Low at the back of a robot, a charging socket needs a mount in the corner between an upright and a cross tube, both 25 mm square steel in a welded frame. Take as datum the corner where the upright's inner face meets the cross tube's top. The socket has a 16 mm thread, a 19 mm flange that bears on the mount's inner face and an 18 mm hexagon nut, and reaches 11.5 mm from the mount's inner face to its mouth, which must end flush with the tubes' rear faces. The nut is tightened from the rear, between the tubes. Someone may trip over the lead and pull with 110 N. Five a year are needed.

A flat square of 2.5 mm steel, 42 mm on a side, is welded along two edges into the corner. With its inner face 11.5 mm in from the tubes' rear faces, it brings the socket's mouth flush, so nothing sticks out to be knocked off.

The 16.2 mm hole lies 26 mm from both tubes. The nut's corners reach 10.4 mm from its middle, so almost 16 mm is left for a tool. Beyond the hole there are still 8 mm of plate.

For strength I let one weld hold everything: 110 N x 26 mm = 2.9 N m on an edge 38 mm long gives about 72 MPa, under a third of yield.

The inner corner is cut back by 4 mm, because the bead between upright and cross tube already fills it and the plate would not seat. The free corner is rounded to 10 mm. The blank is laser-cut, with no bend.

CAD program (build123d, mm):

```python
"""Socket plate. Welded into the corner of the right rear leg and the lowest crossbar; that corner, at the origin, is cut back for their bead."""

from build123d import *

CORNER = 2
SWITCH_PLATE_T = 2.5
SOCKET_PLATE, SOCKET_AT, WELD_RELIEF = 42, 26, 4  # the plate's side; the socket's distance from rear leg and crossbar
GX_HOLE = 16.2

with BuildPart() as plate:
    with BuildSketch() as outline:
        Rectangle(SOCKET_PLATE, SOCKET_PLATE, align=Align.MIN)
        fillet(outline.vertices().sort_by_distance((0, 0))[-1], 5 * CORNER)
        chamfer(outline.vertices().sort_by_distance((0, 0))[0], WELD_RELIEF)
        with Locations((SOCKET_AT, SOCKET_AT)):
            Circle(GX_HOLE / 2, mode=Mode.SUBTRACT)
    extrude(amount=SWITCH_PLATE_T)

result = plate.part
```
